When the top of an overbed table is sloped by up to 24° for reading, this part must keep books, or at worst the top's full load of 100 N pushing with 41 N, from sliding off the lower long edge. It lies on a 15 mm thick MDF board faced with laminate, 610 × 400 mm with 32 mm corners, and must leave room for a 325 mm deep tray between itself and its opposite number. Forearms rest across it, no fixing may show from above, and 20,000 are needed a year.

Beech is hard, machines cleanly and feels warm under a forearm. The lip is sawn from planed strip, 13 mm wide and 12 mm high, with the grain along its length. That height stops a book's cover without standing far above the surface.

Both top edges are rounded at 6 mm, which leaves only a 1 mm flat, so there is no ridge to press on the arm. At 520 mm long it stays clear of the board's round corners. The ends are bevelled 40° from the upright, so sleeves and cloths slip over them.

Polyurethane glue holds it along its length, where wood glue would peel off the laminate, and three screws come up through the board, one in the middle and one 220 mm to either side. Their pilots are 2.1 mm in diameter and 8 mm deep. With the drill's point that leaves 3.4 mm of wood above, so nothing shows. Stain and lacquer seal it against spills.

CAD program (CadQuery, mm):

```python
"""Lip. Round-topped bead with bevelled ends, underside on z = 0."""

from math import radians, tan
import cadquery as cq

LIP_L, LIP_W, LIP_H, LIP_R, LIP_BEVEL = 520, 13, 12, 6, 40
LIP_SCREWS = (-220, 0, 220)
LIP_PILOT_D = 2.1
LIP_PILOT_L = 8


def drilled(d, depth):
    """A blind hole up from z = 0 that ends in the drill's point."""
    return (
        cq.Workplane("XZ")
        .polyline([(0, 0), (d / 2, 0), (d / 2, depth), (0, depth + d / 2 / tan(radians(59)))])
        .close()
        .revolve(360, (0, 0), (0, 1))
    )


pilot = drilled(LIP_PILOT_D, LIP_PILOT_L)
top_l = LIP_L - 2 * LIP_H * tan(radians(LIP_BEVEL))
ends = (
    cq.Workplane("XZ")
    .polyline([(-LIP_L / 2, 0), (LIP_L / 2, 0), (top_l / 2, LIP_H), (-top_l / 2, LIP_H)])
    .close()
    .extrude(LIP_W, both=True)
)
lip = (
    cq.Workplane("XY")
    .box(LIP_L, LIP_W, LIP_H, centered=(True, True, False))
    .edges("|X and >Z")
    .fillet(LIP_R)
    .intersect(ends)
)
for x in LIP_SCREWS:
    lip = lip.cut(pilot.translate((x, 0, 0)))

result = lip
```
